- Half of the ball-shaped cover over a gimbal that aims a robot's tool.
- Datum: the gimbal's centre; z points to the tool, and the halves meet at x = 0.
- Frame inside: a band 104 mm wide, of 152 mm radius about z = 10. M3 threads at (81, ±26, -115), square to its surface.
- Lower pivot: 100 mm flange, face at x = 144, M3 threads at y = ±42, z = 0.
- The gimbal's side pivot, 60 mm across, swings past the seam at y = 129.
- A drive of 80 mm diameter runs along -z. The wrist's cover, 90 mm across, ends at z = -158 and turns against this one.
- Tool: 109 mm across from z = 83 to 132, then widening to 200 at z = 195. It tilts 35 degrees on both axes together.
- The other half needs lining up along the seam and fastening at the front.
- A hand may push with 50 N.
- 3 a year.

PA12 powder printing suits a large, thin, closed shape with posts and pegs, and needs no mould. The wall is 4 mm, and the shell is painted.

The ball has 159.5 mm radius at its widest, which clears the frame. Over the pivot it is flattened at x = 151.5, with a 123 mm round pad, whose edge is rounded by 6.5 mm. In front the pad stands up to z = 66.5 as a lip, and covers the pivot's flange. Toward the wrist it narrows to a collar that starts at z = -156, 2 mm from the next cover. A web in the collar lies round the drive with 0.5 mm play, to keep the collar off that cover.

The front is cut back for the tilting tool, from z = 73 at the seam to 38 at x = 136.

Two posts stand on the pivot and two on the frame. Four pegs line up the halves, and two bosses at the mouth hold inserts for the closing screws.

Between these points the shell is soft, so the push sets its wall. With 2.5 mm I expect 50 N on the seam to press it in by about 20 mm, and the collar to touch the wrist's cover from about 30 N. That would miss the 50 N push by 20 N, and 20 mm would also bring the lug at z = 0 in from y = 148.5 to the swinging gimbal.

The wall is therefore 4 mm, grown outward to keep clear of frame and tool, with the collar's end left at z = -156. Even if the give falls only with the square of the wall, 50 N then presses the seam in by 20 × (2.5 / 4)² = 8 mm, which leaves the lug 148.5 - 8 - 129 = 11.5 mm from the gimbal, and the collar stays clear up to 30 × (4 / 2.5)² = 77 N. This has to be tested.

These sums need both halves alike, so I ask the other half's designer for the same 4 mm wall, grown outward by 1.5 mm. Without it the seam also has a 1.5 mm step. Pegs, bosses and posts stay where they are.

CAD program (CadQuery, mm):

```python
"""Ball lower shell. Lower (way 1) or upper half. It is screwed on at its pole and by the collar, pegged to the other half along the seam, and screwed to it at the mouth.
A web in the collar lies round the roll drive's housing. The mouth is cut back above and below, where the tool swings."""

import math
import cadquery as cq

WRIST_LINK = 245  # wrist to the middle of the ball
WALL = 4  # with 2.5, a hand could press the collar against the wrist's cover
SEAM = 0.6
BALL_COLLAR = [(52, -156), (62, -146), (62, -141), (63.6, -138.4)]  # (radius, z)
BALL_CURVE = [(63.6, -138.4), (100, -115.1), (129.3, -84.8), (150.4, -46.4), (159.5, 0), (155.5, 38.4), (139.3, 76.7)]
BALL_FLAT, BALL_PAD_D, BALL_PAD_T, BALL_PAD_Z = 151.5, 123, 18, 5
BALL_MOUTH = [(-170, 44), (-146, 38), (-132, 35), (-102, 47), (-56, 67), (0, 73), (46, 70), (84, 57), (115, 45), (136, 38)]  # (x, z)
LUG_L = 8
CLEAR = {2.5: 2.9, 3: 3.4, 4: 4.5, 5: 5.5, 6: 6.6, 8: 9, 10: 11}
POST_D, POST_FLOOR, COUNTERBORE, INSERT_D, INSERT_L = 10, 3, 6.5, 4, 4  # screw posts of the covers
G17_D = 80
YOKE_R = 152
YOKE_Z = 10
YOKE_LOW = 138
LOW_STUB_T, LOW_STUB_PCD = 6, 84
BALL_LOW_ANCHORS = [(-LOW_STUB_PCD / 2, 0), (LOW_STUB_PCD / 2, 0)]  # (y, z)
BALL_REAR_ANCHORS = 33, 10  # two more for each shell on the yoke's back, by the collar: degrees from the neck, and to each side
COLLAR_WEB, COLLAR_PLAY = -135, 0.5  # the web keeps the collar off the wrist's cover
SEAM_LUGS, SEAM_LUG_D, SEAM_LUG_IN, PEG_D, PEG_L = BALL_CURVE[2:5:2], 8, 7, 3.5, 5  # pegs inside the seam keep the halves in line
MOUTH_LAP, MOUTH_LEAN = (6, 136.5, 60), 22  # at the mouth a tab laps over the seam on each side: its screw's place and lean


def polar(r, angle):
    return r * math.cos(math.radians(angle)), r * math.sin(math.radians(angle))


def ball_skin(inset=0.0):
    collar = [(r - inset * 1.3, z) for r, z in BALL_COLLAR[:-1]]
    curve = [tuple(v * (1 - inset / math.hypot(*p)) for v in p) for p in BALL_CURVE]
    start = collar[0][1] - inset
    if inset:
        collar = [(collar[0][0], start)] + collar
    profile = (
        cq.Workplane("YZ")
        .moveTo(*curve[0])
        .spline(curve[1:], includeCurrent=True)
        .lineTo(0, curve[-1][1] + inset)
        .lineTo(0, start)
    )
    for point in collar:
        profile = profile.lineTo(*point)
    ball = profile.close().revolve(360, (0, 0, 0), (0, 1, 0))

    front = (
        cq.Workplane("YZ", origin=(BALL_FLAT - inset, 0, 0))
        .rect(2 * WRIST_LINK, 2 * WRIST_LINK)
        .extrude(WRIST_LINK)
    )
    notch = (
        cq.Workplane("XY")
        .box(BALL_FLAT, WRIST_LINK, BALL_FLAT, centered=(False, True, False))
        .translate((BALL_FLAT - BALL_PAD_T + 1 - inset, 0, BALL_MOUTH[-1][1] - 1 - inset))
    )
    # the cup round the lower gimbal pivot; it stands out in front as a lip
    pad = (
        cq.Workplane("YZ", origin=(BALL_FLAT - BALL_PAD_T - inset, 0, BALL_PAD_Z))
        .circle(BALL_PAD_D / 2 - inset)
        .extrude(BALL_PAD_T)
        .faces(">X")
        .edges()
        .fillet(6.5 - inset)  # the ball must meet this rounding well clear of its lower edge, or the pad is lost
    )
    return ball.cut(front).cut(notch).union(pad)


def rear_anchors():
    """On the round of the yoke's back."""
    (back, out), (ahead, aside) = (polar(1, angle) for angle in BALL_REAR_ANCHORS)
    normals = [cq.Vector(out * ahead, side * aside, -back * ahead) for side in (-1, 1)]
    return [cq.Plane(origin=cq.Vector(0, 0, YOKE_Z) + normal * YOKE_R, normal=normal) for normal in normals]


def ball_posts():
    x = YOKE_LOW + LOW_STUB_T
    pole = [cq.Plane(origin=(x, y, z), normal=(1, 0, 0)) for y, z in BALL_LOW_ANCHORS]
    return pole + rear_anchors()


def mouth_lap(side):
    """Where the upper shell's tab lies on the lower one's boss; its screw is driven through the mouth."""
    x, y, z = MOUTH_LAP
    up, lean = polar(1, side * MOUTH_LEAN)
    return cq.Plane(origin=(x, side * y, z), xDir=(1, 0, 0), normal=(0, -lean, up))


room = ball_skin(WALL)
web = (
    cq.Workplane("XY", origin=(0, 0, COLLAR_WEB))
    .circle(BALL_FLAT)
    .circle(G17_D / 2 + COLLAR_PLAY)
    .extrude(WALL)
)
room = room.cut(web)
for side in (-1, 1):  # the boss runs out to the wall
    boss = cq.Workplane(mouth_lap(side)).center(0, side * POST_D / 2).rect(POST_D, 2 * POST_D).extrude(-LUG_L)
    room = room.cut(boss)

# posts rise from their places to the wall, and are solid
for post in ball_posts():
    room = room.cut(cq.Workplane(post).circle(POST_D / 2).extrude(BALL_FLAT))

other_half = (
    cq.Workplane("YZ", origin=(SEAM / 2, 0, 0))
    .rect(2 * WRIST_LINK, 2 * WRIST_LINK)
    .extrude(-WRIST_LINK)
)
shell = ball_skin().cut(room).cut(other_half)

seam_lugs = [
    (side * r * (1 - SEAM_LUG_IN / math.hypot(r, z)), z * (1 - SEAM_LUG_IN / math.hypot(r, z)))
    for r, z in SEAM_LUGS
    for side in (-1, 1)
]
lugs = cq.Workplane("YZ").pushPoints(seam_lugs).circle(SEAM_LUG_D / 2).extrude(LUG_L)
pegs = cq.Workplane("YZ").pushPoints(seam_lugs).circle(PEG_D / 2).extrude(-PEG_L)
shell = shell.union(lugs).union(pegs)

for side in (-1, 1):
    shell = shell.cut(cq.Workplane(mouth_lap(side)).circle(INSERT_D / 2).extrude(-(INSERT_L + 2)))

(x0, _), (x1, _) = BALL_MOUTH[0], BALL_MOUTH[-1]
mouth = (
    cq.Workplane("XZ")
    .moveTo(*BALL_MOUTH[2])
    .spline(BALL_MOUTH[3:], includeCurrent=True)
    .lineTo(x1, BALL_FLAT)
    .lineTo(x0, BALL_FLAT)
    .lineTo(*BALL_MOUTH[0])
    .lineTo(*BALL_MOUTH[1])
    .close()
    .extrude(WRIST_LINK, both=True)
)
shell = shell.cut(mouth)

# The screws go in from outside, down the posts.
for post in ball_posts():
    shell = shell.cut(cq.Workplane(post).circle(CLEAR[3] / 2).extrude(POST_FLOOR))
    shell = shell.cut(cq.Workplane(post).workplane(offset=POST_FLOOR).circle(COUNTERBORE / 2).extrude(BALL_FLAT))

result = shell
```
